A NEMA 17 stepper drives the vertical axis of a small gantry through a pinion on its shaft, and this part fixes the motor to the axis body. The motor has four M3 threads, 4.5 mm deep, on a 31 mm square, a 22 mm pilot 2 mm high, and a shaft 24 mm long. The body's seat is 42.5 mm wide and 68 mm high, with two M4 threads on the shaft's vertical centre line, 27 mm above and below it. The middle of the rack lies 20 mm beyond the seat. Tooth force reaches 60 N, and the gap between pinion and rack must be set at assembly. Yearly need is 25, for a dry room.

The motor's body covers its own screws, so they must go in from the far side, and the part must then lie flat on the seat. That calls for a plate with countersunk M3 holes, milled from 6061.

Thickness is kept to 3 mm because it uses up shaft: 24 − 20 − 3 leaves the shaft only 1 mm past the middle of the rack. Three millimetres still hold the 1.7 mm deep countersinks and clear the 2 mm pilot, and M3 x 6 screws get 3 mm of thread in the motor.

The outline of 42 x 68 mm matches the seat. The two M4 screws sit above and below the motor, where a key reaches them with the motor on. Their 4.5 mm holes let the plate shift 0.25 mm each way, which sets the tooth gap.

CAD program (build123d, mm):

```python
"""Z motor plate. Origin on the shaft, at the face that lies on the Z body."""

from build123d import *

CLEAR = {3: 3.4, 4: 4.5, 5: 5.5, 6: 6.6, 8: 9}
Z_MOTOR_HOLES = 31
Z_MOTOR_PILOT = 22
Z_BODY_H = 68
Z_MOTOR_PLATE_T = 3
Z_MOTOR_SCREW_Z = 27
CUT = Mode.SUBTRACT
UP = (0, 0, 1)
SIDES = (-1, 1)


def corners(across, along):
    return [(i * across / 2, j * along / 2) for i in SIDES for j in SIDES]


def aim(at, z=UP, x=None):
    return Location(Plane(origin=at, x_dir=x, z_dir=z))


def boss(at, way, d, length, mode=Mode.ADD):
    with Locations(aim(at, way)):
        Cylinder(d / 2, length, align=(Align.CENTER, Align.CENTER, Align.MIN), mode=mode)


def hole(at, way, d, depth):
    boss(at, way, d, depth, CUT)


def lead_in(at, way, d, size):
    with Locations(aim(at, way)):
        Cone(d / 2 + size, d / 2, size, align=(Align.CENTER, Align.CENTER, Align.MIN), mode=CUT)


def countersunk(at, way, d, depth):
    hole(at, way, CLEAR[d], depth)
    lead_in(at, way, CLEAR[d], (2.24 * d - CLEAR[d]) / 2)  # ISO 10642


def outline(points, radius=0):
    with BuildSketch() as sketch:
        with BuildLine():
            Polyline(*points, close=True)
        make_face()
        if radius:
            fillet(sketch.vertices(), radius)
    return sketch.sketch


def rounded(x0, x1, y0, y1, radius):
    return outline([(x0, y0), (x1, y0), (x1, y1), (x0, y1)], radius)


def prism(sketch, plane, start, end, mode=Mode.ADD):
    extrude(plane.offset(start) * sketch, amount=end - start, dir=plane.z_dir, mode=mode)


with BuildPart() as plate:
    prism(rounded(-21, 21, -Z_BODY_H / 2, Z_BODY_H / 2, 2), Plane.XY, 0, Z_MOTOR_PLATE_T)
    hole((0, 0, 0), UP, Z_MOTOR_PILOT + 0.3, Z_MOTOR_PLATE_T)  # NEMA 17
    for x, y in corners(Z_MOTOR_HOLES, Z_MOTOR_HOLES):
        countersunk((x, y, 0), UP, 3, Z_MOTOR_PLATE_T)
    for side in SIDES:
        hole((0, side * Z_MOTOR_SCREW_Z, 0), UP, CLEAR[4], Z_MOTOR_PLATE_T)

result = plate.part
```
